The charging socket in the calf of a prosthetic leg needs a lid that keeps out rain and cannot be lost. Measured from the flat rim round the opening, which is 12 mm across, the hole is 8.2 mm wide and the socket's face lies 3.2 mm down. To the left of it, seen from outside, 12 mm from centre to centre and level with the rim, is a 5 mm flat with a 2.6 mm hole through 4.6 mm of plastic; behind that, a circuit board lies 7.2 mm below the rim. The wearer opens the lid every few days with one hand, by feel, pulling from the lower side. 1,200 a year are needed.

Lid, hinge and tether can be one piece if the material is soft, so it is moulded in silicone, which also stands weather and repeated bending.

The lid is an 11 mm disc 1.2 mm thick, which rests on the rim. Its plug is 9.3 mm at the root, about 1 mm over the hole, so it seals by its own squeeze. It is 2.5 mm deep and stops 0.7 mm short of the socket. The end tapers to 7.6 mm and finds the hole by feel.

A tab at the lower edge gives the finger a hold. A strap 3 mm wide, as thin as the disc, runs to the second hole and bends as the hinge.

There a 2.4 mm stud passes through the plastic, and a 3.6 mm barb opens behind it. The barb's tip narrows to 1.8 mm so that it can be pushed in, and ends 1 mm above the board.

The model, in CadQuery:

```python
"""Port cover."""

import cadquery as cq

PORT, PORT_SEAT, PORT_COVER = (8, 4), (12, 8.2), (11, 1.2, 2.5)
TETHER_X, TETHER_W, TETHER_STUD, TETHER_BARB, TETHER_Z = -12, 3, 2.4, 3.6, 3.6  # the port cover's strap and its barbed stud


def turned(*points):
    """A round piece, from (diameter, z) corners."""
    return (
        cq.Workplane("XZ")
        .polyline([(d / 2, z) for d, z in points])
        .close()
        .revolve(360, (0, 0, 0), (0, 1, 0))
    )


d, thickness, plug = PORT_COVER
tab = cq.Workplane("XY").center(0, -d / 2).rect(5, 5).extrude(thickness).edges("|Z").fillet(1.5)
strap = cq.Workplane("XY").center(TETHER_X / 2, 0).rect(-TETHER_X, TETHER_W).extrude(thickness)
strap_end = cq.Workplane("XY").center(TETHER_X, 0).circle(TETHER_BARB / 2 + 0.6).extrude(thickness)
cover = cq.Workplane("XY").circle(d / 2).extrude(thickness).union(tab).union(strap).union(strap_end)
cover = cover.union(
    turned((0, 0), (PORT[0] + 1.3, 0), (PORT[0] + 1.2, 0.8 - plug), (PORT[0] - 0.4, -plug), (0, -plug))
)
catch = TETHER_Z - PORT_SEAT[1]
stud = turned((0, 0), (TETHER_STUD, 0), (TETHER_STUD, catch), (TETHER_BARB, catch), (TETHER_STUD - 0.6, catch - 1.6), (0, catch - 1.6))
cover = cover.union(stud.translate((TETHER_X, 0, 0)))

result = cover
```
